The turning body of a robot: it carries the shoulder and houses two motors with their belts. Datum: waist axis at bench level; y points back.

- Deck at z 57: M8 screws from below at (±63, ±82), with 12 mm hollow dowels at (63, 82) and (−63, −82).
- Shoulder reducer: axis along y at z 334; flange 138 mm across against y −42 from behind, pilot 90, twelve M6 on 125.
- Waist motor: 60 mm square, z 118 to 239, at (−39.5, −66).
- Shoulder motor: 80 mm square, y −44 to 60, then 62 mm round to y 86, at x 31.5, z 167. Its plate takes M5 at x 12 and 54, z 223 and 245.
- Stop block: M6 at (±7, 95), z 213.5.
- Upper arm, 122 mm wide, leans 123° each way behind y 20.
- Encoder board, 54 × 78 mm, reached from behind at x −33, z 145.
- Front cover: nine M4 at y −99. Hatch behind the board: M4 at x −57 and −9, z 98.5 and 191.5.
- Zero pin, 6 mm: from the cheek's back at x 0, z 258 to the upper arm.
- Sweep: radius 138 mm, above z 13.
- Load: 250 N, 980 mm from the shoulder.
- 100 yearly; light weight matters.

Two motors, their belts and a bearing seat in one light shell suit a casting, and at 100 a year a sand pattern pays where a die doesn't. I choose A356 with 5 mm walls, cast round one core, with 1° of draft.

The form follows the contents. A box 178 mm wide at its foot holds the motors and ends in a step at z 219. In front of it, a cheek 71 mm deep rises to a round top of 76 mm radius, and the shoulder's belt climbs inside to the reducer. The front stays open, so motors and belts go in there. A window in the back reaches the board.

Just above the step, 250 N acts at up to 1,095 mm. The two side walls alone have a modulus of 2 × 5 × 66² / 6 = 7,260 mm³, so they see 38 MPa.

The reducer's wall is 12 mm thick for its threads. The step's corners are eased where the arm leans past. With a radius of 3 mm on the core, this would thin the wall there from 5 to 3 mm, which may not fill in sand, so the core's edges have a radius of 6 mm, which leaves 4 mm. One dowel seat is round; the other is a slot, so casting and deck needn't match exactly.

The model, in build123d:

```python
"""Pedestal."""

import functools
import math
from typing import NamedTuple
from build123d import *

SHOULDER_HEIGHT = 334
SHOULDER_RANGE = 120
Y = Vector(0, 1, 0)
Z = Vector(0, 0, 1)
DRAFT = 1
STOCK = 2  # on the machined faces of castings
EDGE = 2.5  # outside radius of castings
ROOT = 3  # inside radius of castings
LEAD_IN, SEAT_LEAD_IN = 0.5, 0.4
ZERO_PIN = 6  # the shoulder is at zero when this pin sits in both the cheek's hole and the arm's
METRIC = {2: (0.4, 2.4, 4.4), 2.5: (0.45, 2.9, 5), 3: (0.5, 3.4, 6), 4: (0.7, 4.5, 7.5), 5: (0.8, 5.5, 9), 6: (1, 6.6, 11), 8: (1.25, 9, 14), 10: (1.5, 11, 17)}
SUNK_HEAD = 2.24  # times the thread, ISO 10642


class Holes(NamedTuple):
    """A pattern of like holes. spots lie on the face that they enter, out is that face's normal, sink the depth of a counterbore."""

    kind: str
    size: float
    spots: list
    out: Vector
    depth: float
    through: bool = True
    sink: float = 0

    @property
    def drill(self):
        return {"tapped": round(self.size - METRIC.get(self.size, (0,))[0], 2), "reamed": self.size, "plain": self.size}.get(self.kind) or METRIC[self.size][1]

    @property
    def drill_depth(self):
        return self.depth + 2 * METRIC[self.size][0] if self.kind == "tapped" and not self.through else self.depth


def ring_of(pitch_d, count, start=0, centre=(0, 0)):
    turns = [math.radians(start + 360 * k / count) for k in range(count)]
    return [(centre[0] + pitch_d / 2 * math.cos(t), centre[1] + pitch_d / 2 * math.sin(t)) for t in turns]


def corners(u, v, centre=(0, 0)):
    return [(centre[0] + a * u, centre[1] + b * v) for a, b in ((1, 1), (-1, 1), (-1, -1), (1, -1))]


def at_y(spots, y):
    return [Vector(x, y, z) for x, z in spots]


def at_z(spots, z):
    return [Vector(x, y, z) for x, y in spots]


def level(z):
    return Plane.XY.offset(z)


def below(z, at=(0, 0)):
    """A face that looks down."""
    return Plane((*at, z), z_dir=-Z)


def upright(y):
    """The plane across Y that faces the front; its x and y are X and Z."""
    return Plane.XZ.offset(-y)


class Reducer(NamedTuple):
    """A hollow strain wave unit with its crossed roller bearing; z runs from the output face toward the input."""

    output: float
    output_length: float
    output_bolt: float
    output_circle: float
    spigot: float
    outside: float
    flange: tuple
    bolts: int
    bolt: float
    bolt_circle: float
    pilot: float
    length: float
    cup: float
    input_end: float


SIZE_32 = Reducer(76, 18, 10, 55, 113, 138, (31, 45), 12, 6, 125, 90, 50, 81, 68)


def housing_spots(unit, centre=(0, 0)):
    return ring_of(unit.bolt_circle, unit.bolts, 180 / unit.bolts, centre)


WAIST_Z = 26
DECK = (148, 186, 12)
DECK_CORNER = 9
DECK_TOP = WAIST_Z + SIZE_32.flange[0]
DECK_SPOTS = corners(63, 82)
DECK_BUSH, DECK_BUSH_SPOTS = (12, 9, 10), DECK_SPOTS[::2]  # two hollow dowels round the screws locate the pedestal
BUSH_SEAT = DECK_BUSH[2] / 2 + 0.2
BUSH_SLOT = 1  # the pedestal's second seat is so much longer toward the first, and only clocks the deck
SKIRT_Z = 14
FOOT_HALF, CHEEK_R = 89, 76
FRONT, CHEEK_BACK, BACK = -99, -28, 102
STEP_Z = 219  # at the front; the draft lowers it toward the back
WALL = 5
SIDE_LEAN = math.asin(CHEEK_R / math.hypot(FOOT_HALF, SHOULDER_HEIGHT - SKIRT_Z)) - math.atan2(FOOT_HALF, SHOULDER_HEIGHT - SKIRT_Z)
SCREW_INSET, BOSS_R, BOSS_LENGTH = 6.5, 4.5, 15  # a boss on a thin wall ends just past its thread; one over a thick floor runs down to that, and is fed from it


def pedestal_half(z):
    return FOOT_HALF + (z - SKIRT_Z) * math.tan(SIDE_LEAN)


COVER_SIDE_SPOTS = [(side * round(pedestal_half(z) - SCREW_INSET, 1), z) for z in (35, 115, 272) for side in (-1, 1)]
COVER_CROWN_SPOTS = ring_of(2 * (CHEEK_R - SCREW_INSET), 6, 30, (0, SHOULDER_HEIGHT))[:3]
COVER_SPOTS = COVER_SIDE_SPOTS + COVER_CROWN_SPOTS
COVER_THREADS = Holes("tapped", 4, at_y(COVER_SPOTS, FRONT), -Y, 10, False)
DECK_BOSS, DECK_BOSS_INSET = 18, 9
DECK_BOSS_THREADS = Holes("tapped", 8, at_z(DECK_SPOTS, DECK_TOP), -Z, DECK_BOSS)
SHOULDER_SEAT, SHOULDER_WALL = -42, 12
SHOULDER_POCKET = SIZE_32.outside + 1
SHOULDER_THREADS = Holes("tapped", 6, at_y(housing_spots(SIZE_32, (0, SHOULDER_HEIGHT)), SHOULDER_SEAT), Y, SHOULDER_WALL)
SHOULDER_MOTOR_Y = -44
SHOULDER_ZERO_R = 76
CHEEK_ZERO = Holes("reamed", ZERO_PIN, at_y([(0, SHOULDER_HEIGHT - SHOULDER_ZERO_R)], CHEEK_BACK), Y, 13, False)
HANGER_X, HANGER_Z, HANGER_RIB, HANGER_TOP = (12, 54), (223, 245), 12, 255
HANGER_SPOTS = [(x, z) for x in HANGER_X for z in HANGER_Z]
HANGER_THREADS = Holes("tapped", 5, at_y(HANGER_SPOTS, SHOULDER_MOTOR_Y), -Y, 10.5, False)
HATCH_AT, HATCH_WINDOW, HATCH, HATCH_CORNER = (-33, 145), (60, 84), (76, 104), 8
HATCH_SEAT = BACK - 0.5
HATCH_SPOTS = corners(24, 46.5)
HATCH_THREADS = Holes("tapped", 4, at_y(corners(*HATCH_SPOTS[0], HATCH_AT), HATCH_SEAT), Y, WALL + 0.5)
ARM_R = 61
STOP_ANGLE, STOP_SQUEEZED = SHOULDER_RANGE + 0.5, SHOULDER_RANGE + 3
STOP_PAD, STOP_PAD_FROM = (24, 26, 10), 63
STOP_Z = 213.5
STOP_SEAT = 28
STOP_PITCH = 7
STOP_SCREW_Y = 95
STOP_BOSS = 24
STOP_SLAB = 14
RELIEF_ALONG, RELIEF_Y = (110, 150), 10  # the eased corners


def beside_arm(angle, along, aside):
    """(x, z) of a spot under the arm when that leans toward +x by the angle."""
    turn = math.radians(angle)
    return round(along * math.sin(turn) + aside * math.cos(turn), 2), round(SHOULDER_HEIGHT + along * math.cos(turn) - aside * math.sin(turn), 2)


STOP_CROWN, STOP_END = [beside_arm(STOP_ANGLE, STOP_PAD_FROM + along, ARM_R + STOP_PAD[2]) for along in (0, STOP_PAD[0])]
STOP = (2 * STOP_END[0], STOP_PAD[1], STOP_CROWN[1] - STOP_Z)
STOP_THREADS = Holes("tapped", 6, at_z([(x, STOP_SCREW_Y) for x in (-STOP_PITCH, STOP_PITCH)], STOP_Z), Z, 13.5, False)


def polygon(points):
    with BuildSketch() as sketch:
        Polygon(*points, align=None)
    face = sketch.sketch.face()
    return face if face.normal_at().Z > 0 else -face


def discs(d, spots=((0, 0),)):
    with BuildSketch() as sketch:
        with Locations(*spots):
            Circle(d / 2)
    return sketch.sketch


def oblong(width, height, radius=0, centre=(0, 0)):
    with BuildSketch() as sketch:
        with Locations(centre):
            RectangleRounded(width, height, radius) if radius else Rectangle(width, height)
    return sketch.sketch


def span(u0, u1, v0, v1, radius=0):
    return oblong(abs(u1 - u0), abs(v1 - v0), radius, ((u0 + u1) / 2, (v0 + v1) / 2))


def slots(travel, width, spots=((0, 0),), angle=0):
    with BuildSketch() as sketch:
        with Locations(*spots):
            SlotCenterToCenter(travel, width, rotation=angle)
    return sketch.sketch


def facing(spots, out):
    return [Plane(spot, z_dir=out).location for spot in spots]


def drill(*patterns):
    """Cuts hole patterns in the piece being built."""
    for holes in patterns:
        with Locations(*facing(holes.spots, holes.out)):
            blade = dict(align=(Align.CENTER, Align.CENTER, Align.MAX), mode=Mode.SUBTRACT)
            Cylinder(holes.drill / 2, holes.drill_depth, **blade)
            if holes.kind == "tapped":
                Cylinder(holes.size / 2, holes.depth, **blade)
            elif holes.kind == "counterbored":
                Cylinder(METRIC[holes.size][2] / 2, holes.sink, **blade)
            elif holes.kind == "countersunk":
                Cone(holes.drill / 2, SUNK_HEAD * holes.size / 2, (SUNK_HEAD * holes.size - holes.drill) / 2, **blade)


def bore(face, d, depth, lead_in=LEAD_IN, at=(0, 0)):
    """A flat-bottomed bore, sunk into the face, with its lead-in."""
    mouth = [(d / 2, -lead_in), (d / 2 + lead_in, 0)] if lead_in else [(d / 2, 0)]
    place = face.location * Pos(*at)
    revolve(place * (Plane.XZ * polygon([(0, 0), (0, -depth), (d / 2, -depth), *mouth])), Axis(place.position, face.z_dir), mode=Mode.SUBTRACT)


def bosses(spots, radius, way):
    """Lid screw bosses, each drawn out toward its wall; way gives that direction at a spot."""
    with BuildSketch() as sketch:
        for spot in spots:
            out = Vector(way(*spot)).normalized()
            with Locations(Vector(spot) + out * radius):
                SlotCenterToCenter(2 * radius, 2 * radius, rotation=math.degrees(math.atan2(out.Y, out.X)))
    return sketch.sketch


def deck_outline(grow=0):
    return oblong(DECK[0] + 2 * grow, DECK[1] + 2 * grow, DECK_CORNER + grow)


def pedestal_outline(inset=0, foot=SKIRT_Z):
    """Seen from the front: sides that lean in to the round cheek."""
    radius, half = CHEEK_R - inset, pedestal_half(foot) - inset / math.cos(SIDE_LEAN)
    touch = (radius * math.cos(SIDE_LEAN), SHOULDER_HEIGHT - radius * math.sin(SIDE_LEAN))
    with BuildSketch() as outline:
        with BuildLine():
            Polyline((-touch[0], touch[1]), (-half, foot), (half, foot), touch)
            ThreePointArc(touch, (0, SHOULDER_HEIGHT + radius), (-touch[0], touch[1]))
        make_face()
    return outline.sketch


def pedestal_form(inset, foot, cheek_back, back, radius):
    """Cheek and box, drawn from the parting toward the back."""
    parting, top = FRONT - STOCK, STEP_Z - inset
    side = lambda z: pedestal_half(z) - inset / math.cos(SIDE_LEAN)
    box = polygon([(-side(foot), foot), (side(foot), foot), (side(top), top), (-side(top), top)])
    with BuildPart() as form:
        extrude(-(upright(parting) * pedestal_outline(inset, foot).face()), cheek_back - parting, taper=DRAFT)
        extrude(-(upright(parting) * box), back - parting, taper=DRAFT)
        sharp = [edge for edge in form.edges() if edge.center().Y > parting + 1 and edge.center().Z > foot + 10]
        fillet([edge for edge in sharp if not (abs(edge.center().Z - SHOULDER_HEIGHT) < 10 and abs(edge.tangent_at(0.5).Y) > 0.9)], radius)
    return form.part


def step_relief(side):
    """What comes off a corner of the step, so that the arm clears it while it squeezes its pad."""
    spots = [beside_arm(STOP_SQUEEZED, along, aside) for aside, alongs in ((ARM_R - 1, RELIEF_ALONG), (ARM_R - 15, RELIEF_ALONG[::-1])) for along in alongs]
    return polygon([(side * x, z) for x, z in spots])


@functools.cache
def pedestal_skin():
    with BuildPart() as skin:
        add(pedestal_form(0, SKIRT_Z - 5.5, CHEEK_BACK, BACK, EDGE))
        extrude(-(upright(SHOULDER_SEAT + STOCK) * discs(SHOULDER_POCKET - 2 * STOCK, [(0, SHOULDER_HEIGHT)]).face()), CHEEK_BACK - SHOULDER_SEAT, taper=-2 * DRAFT, mode=Mode.SUBTRACT)
        for side in (-1, 1):
            extrude(-(upright(RELIEF_Y) * step_relief(side)), BACK, taper=-DRAFT, mode=Mode.SUBTRACT)
    return skin.part


@functools.cache
def pedestal_room():
    """What the core keeps free; it runs out through the open foot"""
    with BuildPart() as room:
        add(pedestal_form(WALL, SKIRT_Z - 30, CHEEK_BACK - WALL - 1, BACK - WALL - 1, 2 * ROOT))  # ROOT alone would leave only 3 mm of wall behind the step's eased corners
        extrude(upright(CHEEK_BACK) * discs(2 * CHEEK_R, [(0, SHOULDER_HEIGHT)]), CHEEK_BACK - SHOULDER_SEAT + SHOULDER_WALL, mode=Mode.SUBTRACT)
        for x in HANGER_X:
            extrude(upright(CHEEK_BACK) * span(x - HANGER_RIB / 2, x + HANGER_RIB / 2, STEP_Z - WALL, SHOULDER_HEIGHT - 40, 5), CHEEK_BACK - SHOULDER_MOTOR_Y + STOCK, mode=Mode.SUBTRACT)
        extrude(upright(FRONT + BOSS_LENGTH) * bosses(COVER_SIDE_SPOTS, BOSS_R, lambda x, z: (x, 0)), BOSS_LENGTH + STOCK, mode=Mode.SUBTRACT)
        extrude(upright(SHOULDER_SEAT) * bosses(COVER_CROWN_SPOTS, BOSS_R, lambda x, z: (x, z - SHOULDER_HEIGHT)), SHOULDER_SEAT - FRONT + STOCK, mode=Mode.SUBTRACT)
        for x, y in DECK_SPOTS:
            extrude(level(DECK_TOP - STOCK) * span(x - math.copysign(DECK_BOSS_INSET, x), 2 * x, y - math.copysign(DECK_BOSS_INSET, y), 2 * y, DECK_BOSS_INSET), DECK_BOSS + STOCK, mode=Mode.SUBTRACT)
        extrude(upright(CHEEK_BACK) * discs(3 * ZERO_PIN, [(0, SHOULDER_HEIGHT - SHOULDER_ZERO_R)]), CHEEK_BACK - SHOULDER_MOTOR_Y + STOCK, mode=Mode.SUBTRACT)
        extrude(level(STEP_Z) * span(-STOP[0] / 2 - 10, STOP[0] / 2 + 10, BACK - STOP_SEAT - 5, BACK + 6, 6), -STOP_SLAB, mode=Mode.SUBTRACT)
        extrude(level(STEP_Z) * oblong(2 * STOP_PITCH + 14, 24, 6, (0, STOP_SCREW_Y + 5)), -STOP_BOSS, mode=Mode.SUBTRACT)
        extrude(upright(BACK) * oblong(*HATCH_WINDOW, HATCH_CORNER, HATCH_AT), 2 * WALL)
        extrude(upright(SHOULDER_SEAT + STOCK) * discs(SIZE_32.pilot - 2 * STOCK - 1, [(0, SHOULDER_HEIGHT)]), SHOULDER_WALL + 2 * STOCK)
    return room.part


def hanger_pad():
    return span(HANGER_X[0] - 16, HANGER_X[1] + 14, STEP_Z - 22, HANGER_TOP + 2.5, 8.5)


def hatch_outline(grow=0, centre=(0, 0)):
    return oblong(HATCH[0] + 2 * grow, HATCH[1] + 2 * grow, HATCH_CORNER + grow, centre)


def stop_seat():
    return span(-STOP[0] / 2 - 10, STOP[0] / 2 + 10, STOP_Z, STOP_Z + 20, 8.5)


def bush_slot(grow=0):
    line = Vector(DECK_BUSH_SPOTS[0]) - Vector(DECK_BUSH_SPOTS[1])
    return slots(BUSH_SLOT, DECK_BUSH[0] + 2 * grow, DECK_BUSH_SPOTS[1:], math.degrees(math.atan2(line.Y, line.X)))


axis = (0, SHOULDER_HEIGHT)
with BuildPart() as pedestal:
    add(pedestal_skin())
    add(pedestal_room(), mode=Mode.SUBTRACT)
    split(bisect_by=upright(FRONT), keep=Keep.BOTTOM)
    split(bisect_by=level(SKIRT_Z), keep=Keep.TOP)
    extrude(level(DECK_TOP) * deck_outline(0.5), -2 * STOCK, mode=Mode.SUBTRACT)
    extrude(upright(SHOULDER_SEAT) * discs(SHOULDER_POCKET, [axis]), SHOULDER_SEAT - CHEEK_BACK, mode=Mode.SUBTRACT)
    bore(Plane((0, SHOULDER_SEAT, SHOULDER_HEIGHT), z_dir=Y), SIZE_32.pilot, SHOULDER_WALL)
    extrude(upright(SHOULDER_MOTOR_Y) * hanger_pad(), 12, mode=Mode.SUBTRACT)
    extrude(upright(HATCH_SEAT) * hatch_outline(0.5, HATCH_AT), -1, mode=Mode.SUBTRACT)
    extrude(upright(BACK) * stop_seat(), STOP_SEAT, mode=Mode.SUBTRACT)
    bore(below(DECK_TOP, DECK_BUSH_SPOTS[0]), DECK_BUSH[0], BUSH_SEAT, SEAT_LEAD_IN)
    extrude(level(DECK_TOP) * bush_slot(), BUSH_SEAT, mode=Mode.SUBTRACT)
    extrude(level(DECK_TOP) * bush_slot(SEAT_LEAD_IN), SEAT_LEAD_IN, taper=45, mode=Mode.SUBTRACT)
    drill(COVER_THREADS, DECK_BOSS_THREADS, SHOULDER_THREADS, HANGER_THREADS, HATCH_THREADS, STOP_THREADS, CHEEK_ZERO)

result = pedestal.part
```
